We need the barrel of a closed, fanless servo motor. It joins two end pieces, holds the stator and carries off its heat, about 500 W, to the air and into the end pieces. Make 1,200 a year.

Datum: motor axis, z rearward from the mounting face.
- The barrel fills z = 20.3 to 376.
- End pieces: spigots 208.9 across and 10 long at both ends, with O-rings. Each brings eight M8 screws at (±68, ±106) and (±106, ±68), reaching up to 18 mm in, and a 4 mm dowel at (0, -110), 7 mm in.
- Steel stator: 207.92 across, z = 100 to 252.4, inserted from the front and bonded in with heat-conducting epoxy, cured at 130 °C. Its rear winding end is up to 203 across. Two M8 dog-point screws enter its notch from -y at z = 138 and 214.4. Epoxy potting then fills the bore round both winding ends.
- Four M12 mounting bolts lie on a 265 circle at 45 degrees. Keep 15 mm round their axes free.

Torque reaction is 152.5 N m at peak. Stay inside the 235 mm square flange.

One constant section runs between the end pieces, so I extrude it in 6063-T6, which also conducts heat well. The eight screw positions become lobes with 6.8 mm ports in the profile, tapped M8 for 21 mm at each end. Voids in the lobes even out the walls and leave 5.5 mm round the end bores. Between the lobes the round barrel shows, and the nearest metal stays 16.7 mm from each mounting bolt's axis.

The raw bore is 202 mm. Turning opens it to 208 for the stator and 209 for the spigots. Behind the stack a ring of 204 mm stays, 8 mm long: its 2 mm ledge stops the stator, and the 203 mm winding end still passes. Lead-ins at both mouths protect the O-rings. The bottom wall is 11 mm thick at the stator, enough thread for the two dog-point screws. Dowel holes of 4 mm, 8 deep, clock the end pieces.

CAD program (build123d, mm):

```python
"""Housing."""

from functools import cache
from math import hypot, radians, sqrt, tan
from build123d import *

FLANGE_T = 20.3
HOUSING_END = 376
STACK_START, STACK_L = 100, 152.4
STACK_END = STACK_START + STACK_L
HALF_W, SIDE_X, BARREL_R = 115, 113.5, 114.5
LOBE_U, LOBE_V, LOBE_R = 68, 106, 9       # a screw lobe: along its side, out from the axis, radius
CREASE_Y, FLANK_Y = 30, 37
PORT_D, PORT_THREAD = 6.8, 21             # M8 screw ports
VOID_WALL = 5.5
RAW_BORE, STATOR_D, MOUTH_D = 202, 208, 209
SHOULDER_D, SHOULDER_L = 204, 8           # caught between the stack and the potting
DOWEL_D = 4
DOWEL_AT = (0, -110)
DOWEL_HOLE = 8
STATOR_SCREW_ZS = (STACK_START + 38, STACK_END - 38)
STATOR_SCREW_L = 14
TIE_SPOTS = [(sx * u, sy * v) for u, v in ((LOBE_U, LOBE_V), (LOBE_V, LOBE_U)) for sx in (1, -1) for sy in (1, -1)]


def level(z):
    return Plane.XY.offset(z)


def section(points, rounded=(), radius=0):
    """A half section (r, z) to revolve; the corners listed in rounded get the radius."""
    with BuildSketch(Plane.XZ) as sketch:
        with BuildLine():
            Polyline(*points, close=True)
        make_face()
        if rounded:
            fillet([sketch.vertices().sort_by_distance((*points[k], 0))[0] for k in rounded], radius)
    return sketch.sketch


def drilled(d, z0, z1, point=True):
    """The room of a drill that goes from z0 to z1 at its full diameter."""
    tip = z1 + point * (1 if z1 > z0 else -1) * d / 2 * tan(radians(20))
    with BuildPart() as hole:
        revolve(section([(0, z0), (d / 2, z0), (d / 2, z1), (0, tip)]), Axis.Z)
    return hole.part


@cache
def housing_outline():
    """Flat top and bottom, the barrel between two lobes on each side, a relief along each corner."""
    arm = LOBE_U + LOBE_R
    with BuildSketch() as outline:
        Rectangle(2 * LOBE_U, 2 * HALF_W)
        Rectangle(2 * arm, 2 * LOBE_V)
        Rectangle(2 * LOBE_V, 2 * arm)
        Rectangle(2 * SIDE_X, 2 * LOBE_U)
        crease = sqrt(BARREL_R ** 2 - CREASE_Y ** 2)
        with PolarLocations(0, 2):
            Polygon((crease, CREASE_Y), (crease, -CREASE_Y), (SIDE_X, -FLANK_Y), (HALF_W, -FLANK_Y), (HALF_W, FLANK_Y), (SIDE_X, FLANK_Y),
                    align=None, mode=Mode.SUBTRACT)
        Circle(BARREL_R)
        with Locations(*TIE_SPOTS):
            Circle(LOBE_R)
        fillet([v for v in outline.vertices() if abs(hypot(v.X, v.Y) - BARREL_R) < 0.01 and abs(v.Y) > FLANK_Y], 4)
    return outline.sketch


@cache
def housing_section():
    with BuildSketch() as voids:       # even out the walls in the lobes
        Rectangle(2 * (LOBE_U + LOBE_R - VOID_WALL), 2 * (HALF_W - VOID_WALL))
        Rectangle(2 * (SIDE_X - VOID_WALL), 2 * (LOBE_U + LOBE_R - VOID_WALL))
        Circle(MOUTH_D / 2 + VOID_WALL, mode=Mode.SUBTRACT)
        with Locations(*TIE_SPOTS):
            Circle(LOBE_R, mode=Mode.SUBTRACT)
        fillet(voids.vertices(), 1.5)
    with BuildSketch() as profile:
        add(housing_outline())
        add(voids.sketch, mode=Mode.SUBTRACT)
        Circle(RAW_BORE / 2, mode=Mode.SUBTRACT)
        with Locations(*TIE_SPOTS):
            Circle(PORT_D / 2, mode=Mode.SUBTRACT)
    return profile.sketch


def housing_bore():
    """Outlines of the bore from the front (mouth, stator seat) and from the rear (mouth, shoulder)."""
    mouth, seat, raw, shoulder, deep = MOUTH_D / 2, STATOR_D / 2, RAW_BORE / 2, SHOULDER_D / 2, STACK_END + SHOULDER_L
    return ([(mouth + 0.6, FLANGE_T), (mouth, FLANGE_T + 1.5), (mouth, STACK_START - 3), (seat, STACK_START - 1), (seat, STACK_END), (raw, STACK_END)],
            [(mouth + 0.6, HOUSING_END), (mouth, HOUSING_END - 1.5), (mouth, deep), (shoulder, deep), (shoulder, STACK_END - 1)])


front, rear = housing_bore()
with BuildPart() as housing:
    extrude(level(FLANGE_T) * housing_section(), amount=HOUSING_END - FLANGE_T)
    revolve(section([(0, FLANGE_T), *front, (0, STACK_END)]), Axis.Z, mode=Mode.SUBTRACT)
    revolve(section([(0, HOUSING_END), *rear, (0, rear[-1][1])]), Axis.Z, mode=Mode.SUBTRACT)
    for face, way in ((FLANGE_T, 1), (HOUSING_END, -1)):
        with Locations(*TIE_SPOTS):
            add(drilled(8, face, face + way * PORT_THREAD, False), mode=Mode.SUBTRACT)
        with Locations(DOWEL_AT):
            add(drilled(DOWEL_D, face, face + way * DOWEL_HOLE), mode=Mode.SUBTRACT)
    with Locations(*[Location((0, -HALF_W, z), (-90, 0, 0)) for z in STATOR_SCREW_ZS]):
        add(drilled(8, 0, STATOR_SCREW_L, False), mode=Mode.SUBTRACT)

result = housing.part
```
